Inside the cheek of a robot's wrist, two parallel shafts must turn at equal speed in opposite directions. Each carries one of these. Datum: the outer face of the bearing on the shaft.

- Shafts: 108 mm apart, 15 mm across, with a 20° involute spline of module 0.6 and 23 teeth from 9 to 16.5 mm out. From 0 to 9 mm they are necked to 12 mm, so only the spline centres the part. Each has an M5 thread in its end.
- The part must bear on the bearing's 15 mm inner ring without touching the outer ring.
- Room: 61 mm round each shaft, from screw heads at 0 to a cover at 26 mm. The end screw and its washer take 7 mm of that.
- Torque up to 37 N m, both ways, at about 2,300 rpm.
- Runs in grease, with little play, since it positions the tool.
- 3,000 a year, two per robot.

Equal speeds on a 108 mm centre distance mean two identical spur gears: module 2 with 54 teeth gives 108 mm exactly. The outside is 112 mm, which leaves 5 mm to the housing.

Tooth force is 37 / 0.054 = 685 N. Over a 14 mm face, 685 / (14 × 2 × 0.4) = 61 MPa at the root, so wear and accuracy matter more than strength. Hence 16MnCr5, hobbed, case-hardened and ground, with the teeth thinned by 0.15 mm for backlash.

A 20 mm hub stands 3 mm out and touches only the bearing's inner ring; it also keeps the rim clear of the screw heads. The gear is 17 mm long, 0.5 mm beyond the shaft's end, so the end washer clamps it. The bore is broached only over its outer 8 mm, where the shaft has its spline. Six 21 mm holes pierce the web.

CAD program (FreeCAD, mm):

```python
"""Cross gear. z runs outward along the shaft; the bearing's outer face, the brief's datum, is at z = 82."""

import math

import FreeCAD as App
import Part
from FreeCAD import Vector

UP = Vector(0, 0, 1)


def polar(r, angle):
    return Vector(r * math.cos(math.radians(angle)), r * math.sin(math.radians(angle)), 0)


def ring(r, count, start=0):
    return [polar(r, start + 360 * k / count) for k in range(count)]


LEAD = 0.6  # chamfer of the toothed rim's edges
C = -LEAD
SPLINES = {15: (0.6, 23)}  # module and teeth of the wrist's 20 degree involute splines, by outside diameter
RUN_OUT = 9
BACKLASH = 0.15
MINOR = {d: d / 2 - 2 * module for d, (module, teeth) in SPLINES.items()}  # a hub's radius before it is broached
CROSS_BORE = 15
CROSS_TEETH = (2, 54, 85, 99, 0.25)  # module, teeth, z0, z1, phase
CROSS_SPLINES = (82 + RUN_OUT, 99)
CROSS_GEAR = [(7.5, 82, -0.3), (10, 82), (10, 85), (56, 85, C), (56, 99, C), (MINOR[15], 99, -0.3), (MINOR[15], CROSS_SPLINES[0]), (7.5, CROSS_SPLINES[0])]


def outline(points):
    """The face through (radius, z) points; a negative third number chamfers its corner."""
    corners = [Vector(p[0], 0, p[1]) for p in points]
    path = []
    for i, p in enumerate(points):
        corner = corners[i]
        if len(p) == 3:
            for neighbour in (corners[i - 1], corners[(i + 1) % len(corners)]):
                side = neighbour - corner
                path.append(corner + side * (-p[2] / side.Length))
        else:
            path.append(corner)
    return Part.Face(Part.makePolygon(path + path[:1]))


def turned(profile):
    return outline(profile).revolve(Vector(0, 0, 0), UP, 360)


def holes(points, d, z, depth):
    return [Part.makeCylinder(d / 2, depth, Vector(p.x, p.y, z - depth)) for p in points]


def flipped(points):
    """The points mirrored in the x axis."""
    return [Vector(p.x, -p.y, p.z) for p in points]


def half_tooth(module, teeth, r, backlash=BACKLASH):
    """Half the angle that a 20 degree involute tooth covers at a radius."""
    pitch_r, pressure = module * teeth / 2, math.radians(20)
    rolled = math.acos(min(1, pitch_r * math.cos(pressure) / r))
    return math.degrees((math.pi * module / 2 - backlash) / 2 / pitch_r + math.tan(pressure) - pressure - math.tan(rolled) + rolled)


def tooth_gap(module, teeth):
    pitch_r, step = module * teeth / 2, 360 / teeth
    root, tip = pitch_r - 1.25 * module, pitch_r + 1.1 * module
    flank = [polar(r, step / 2 - half_tooth(module, teeth, r)) for r in (root, pitch_r, tip)]
    other = flipped(flank)
    return Part.Face(Part.Wire([
        Part.Arc(*flank).toShape(),
        Part.makeLine(flank[-1], other[-1]),
        Part.Arc(*other[::-1]).toShape(),
        Part.makeLine(other[0], flank[0]),
    ]))


def cut_teeth(gear, spur):
    module, teeth, z0, z1, phase = spur
    cutter = tooth_gap(module, teeth).extrude(UP * (z1 - z0))
    cutter.translate(Vector(0, 0, z0))
    return gear.cut([cutter.rotated(Vector(0, 0, 0), UP, 360 / teeth * (k + 0.5 + phase)) for k in range(teeth)])


def spline_corners(d):
    """The broach's section."""
    module, teeth = SPLINES[d]
    flank = [(r, half_tooth(module, teeth, r, 0)) for r in (MINOR[d] - 0.15, d / 2 - 1.2 * module, d / 2 + 0.03)]
    return [polar(r, 360 * k / teeth + side * half) for k in range(teeth) for side in (-1, 1) for r, half in flank[::-side]]


def broach(d, z0, z1):
    corners = spline_corners(d)
    cutter = Part.Face(Part.makePolygon(corners + corners[:1])).extrude(UP * (z1 - z0))
    return cutter.translated(Vector(0, 0, z0))


def make_cross_gear():
    gear = turned(CROSS_GEAR)
    gear = gear.cut(broach(CROSS_BORE, 0, CROSS_SPLINES[1]))
    gear = gear.cut(holes(ring(32, 6, 30), 21, CROSS_TEETH[3], 20))
    gear = cut_teeth(gear, CROSS_TEETH)
    return gear.removeSplitter()


result = make_cross_gear()
Part.show(result)
```
